One pin design is to serve four places on a deck tug: two lid hinges, the steering handle's hinge, and the handle's upper stop.

- Lid: two lugs, each 19.05 mm thick and 52 mm apart, with 25.2 mm holes. A knuckle of 25.5 mm bore turns between them.
- Handle: two cheeks, each 12.7 mm thick and 65 mm apart, with 25.0 mm holes. Two 9.5 mm bars lie between them, centred 27 mm either side of the middle.
- These forks are welded, and may come out 2 mm wider or narrower.
- At the stop, the bars' edges strike the pin with up to 5 kN in all.
- The pin must go in from one side, stay in under vibration, and come out with hand tools.
- Salt air; little greasing.

48 a year are needed.

The forks measure 90.1 and 90.4 mm over their outer faces, so one length can serve all four. I make the grip 93.6 mm, from the head to a circlip groove. The 3 mm or so left over is filled with shim rings, more or fewer as each weld comes out.

The tightest holes are 25.0 mm, so the pin is ground to 24.9. A 34 mm head, 6 mm thick, stops it on one side. The groove is 23.9 mm in diameter and 1.3 mm wide, for a standard 25 mm circlip, with 5.7 mm of pin beyond it.

Strength is ample: 2.5 kN a side on a 12 mm arm is 20 MPa. Wear decides the material, because the bars' edges hit the stop pin. So it is 42CrMo4, turned, induction-hardened and ground, with zinc against the salt. Plating brings hydrogen into the hard skin, which can crack it later; so within 4 hours of plating the pins go into an oven, for at least 8 hours at about 200 °C.

CAD program (FreeCAD, mm):

```python
"""Hinge pin."""

import FreeCAD as App
import Part
from FreeCAD import Vector

RUN = 0.1
PIN_SHIM = 3
HINGE_PIN = (25, 90.6 + PIN_SHIM, 34)
CIRCLIP = {25: (23.9, 1.3, 1.2), 35: (33, 1.6, 1.5), 40: (37.5, 1.85, 1.75), 45: (42.5, 1.85, 1.75)}
PIN_HEAD, PIN_TIP = 6, 7


def section(*corners):
    """Half the section of a round piece: corners (radius, z) or (radius, z, chamfer)."""
    places = [Vector(c[0], 0, c[1]) for c in corners]
    points = []
    for k, corner in enumerate(corners):
        here = places[k]
        if len(corner) > 2:
            for n in (places[k - 1], places[(k + 1) % len(places)]):
                points.append(here + (n - here).normalize() * corner[2])
        else:
            points.append(here)
    return Part.Face(Part.makePolygon(points + points[:1]))


def pin(diameter, grip, head, play=RUN):
    """Head above z = 0, and a groove for a circlip at the end of the grip."""
    radius, tip, (groove, wide, _) = (diameter - play) / 2, -grip - PIN_TIP, CIRCLIP[diameter]
    profile = section((0, tip), (radius, tip, 1.5), (radius, -grip - wide), (groove / 2, -grip - wide), (groove / 2, -grip), (radius, -grip), (radius, 0),
                      (head / 2, 0), (head / 2, PIN_HEAD, 1.5), (0, PIN_HEAD))
    return profile.revolve(Vector(0, 0, 0), Vector(0, 0, 1), 360)


result = pin(*HINGE_PIN)
Part.show(result)
```
